- 3,000 a year: two in each robot, meshing with each other.
- They pass the tool drive from one shaft to a parallel one, 104 mm away, at 1 to 1.
- Datum: outer face of the shaft's end bearing (15 x 32 x 9), z = 0, z outward. Only its inner ring, about Ø20, turns.
- Shaft: Ø15.01, ends at z = 21.5, with an M5 thread in its end and a 5 x 18 key centred at 10.5.
- Case: floor at z = 0, radius 55.5 round each shaft, cover at z = 24, hollowed over the shafts for the screws.
- The M5 screw and an 18 mm washer must press the part against the inner ring.
- Peak torque 26.5 N m, reversing; up to 2,190 rpm; grease.
- Play shows at the tool, so keep it small.

Equal speeds and 104 mm centres give two gears of 52 teeth, module 2, so one part serves both shafts. The tip is Ø108, which leaves 1.5 mm to the case.

The peak puts 26.5 / 0.052 = 510 N on a face of 14 mm. That is light, but it reverses constantly, so the gear is 16MnCr5, hobbed, case-hardened and ground on the flanks. The pair has 0.16 mm of backlash.

The bore is 14.99 mm, 0.02 under the shaft, and the gear goes on warm. If the key carried the peak alone, it would see 26,500 / 7.5 / (2 x 13) = 136 MPa.

A Ø21 hub, 3 mm high and chamfered to Ø19.4 at its end, stands on the bearing's inner ring and keeps the teeth off the case floor. The outer hub ends at z = 22, half a millimetre past the shaft, so the washer presses on the gear and not on the shaft.

The keyway is open through the inner hub's wall, 5 mm wide over its 3 mm of height. The slot reaches 9.8 mm from the axis, so a closed one would leave 0.4 to 0.7 mm of wall, and none at the chamfered end; case-hardened, that sliver would be hard right through and could crack off into the teeth. The opening is milled ahead of hardening, and the rest of the hub still stands on the inner ring.

The model, in CadQuery:

```python
"""Transfer gear."""

import math
import cadquery as cq

KEY_W, KEY_HUB = 5, 2.3  # DIN 6885 A: width, depth in hub
OPEN_KEY_HUB = 4  # its slot runs out through the inner hub's wall, which is too thin to stand over the keyway
LEAD_IN = 0.8  # chamfer at the mouth of a seat and on turned edges
BACKLASH = 0.08

MODULE, TEETH, LOW, HIGH = 2, 52, 3, 17
TIP_D = MODULE * (TEETH + 2)


def polar(radius, angle):
    return radius * math.cos(math.radians(angle)), radius * math.sin(math.radians(angle))


def flank(module, teeth, backlash=BACKLASH):
    """Points (radius, half the tooth's angle) up an involute of 20 degrees, from the root to the tip."""
    pitch, pressure = module * teeth / 2, math.radians(20)
    base, root = pitch * math.cos(pressure), pitch - 1.25 * module
    involute = lambda a: math.tan(a) - a
    half = lambda r: math.degrees((math.pi - backlash) * module / 4 / pitch + involute(pressure) - involute(math.acos(base / r)))
    radii = [root + (pitch + module - root) * (k / 4) ** 1.4 for k in range(5)]
    return [(r, half(r)) for r in radii]


def tooth_gaps():
    """What the hob takes out; a tooth stands on +x."""
    points, step = flank(MODULE, TEETH), 360 / TEETH
    left = [polar(r, half) for r, half in points]
    right = [polar(r, step - half) for r, half in points]
    gap = (
        cq.Workplane("XY", origin=(0, 0, LOW))
        .moveTo(*left[0])
        .spline(left[1:], includeCurrent=True)
        .lineTo(*polar(TIP_D / 2 + 1, step / 2))
        .lineTo(*right[-1])
        .spline(right[-2::-1], includeCurrent=True)
        .close()
        .extrude(HIGH - LOW)
        .val()
    )
    return cq.Workplane("XY").polarArray(0, 0, 360, TEETH).eachpoint(lambda loc: gap.moved(loc))


def keyway(d, hub, low, high):
    """The slot in a hub's bore, toward +x."""
    return cq.Workplane("XY", origin=(0, 0, low)).box(d / 2 + hub, KEY_W, high - low, centered=(False, True, False))


CROSS_D = 15
CROSS_SEAT = CROSS_D + 0.01
TRANSFER_LENGTH, TRANSFER_BORE = 22, CROSS_SEAT - 0.02


def make_transfer_gear():
    inner_hub = cq.Workplane("XY").circle(21 / 2).extrude(LOW).faces("<Z").edges().chamfer(LEAD_IN)
    outer_hub = (
        cq.Workplane("XY", origin=(0, 0, HIGH))
        .circle(28 / 2)
        .extrude(TRANSFER_LENGTH - HIGH)
        .faces(">Z")
        .edges()
        .chamfer(LEAD_IN)
    )
    bore = cq.Workplane("XY").circle(TRANSFER_BORE / 2).extrude(TRANSFER_LENGTH)
    blank = (
        cq.Workplane("XY", origin=(0, 0, LOW))
        .circle(TIP_D / 2)
        .extrude(HIGH - LOW)
        .edges("%CIRCLE")
        .chamfer(LEAD_IN)
        .union(inner_hub)
        .union(outer_hub)
        .cut(bore)
        .edges(cq.selectors.RadiusNthSelector(0))
        .chamfer(LEAD_IN)
    )
    return (
        blank.cut(tooth_gaps())
        .cut(keyway(CROSS_D, KEY_HUB, 0, TRANSFER_LENGTH))
        .cut(keyway(CROSS_D, OPEN_KEY_HUB, 0, LOW))
    )


result = make_transfer_gear()
```
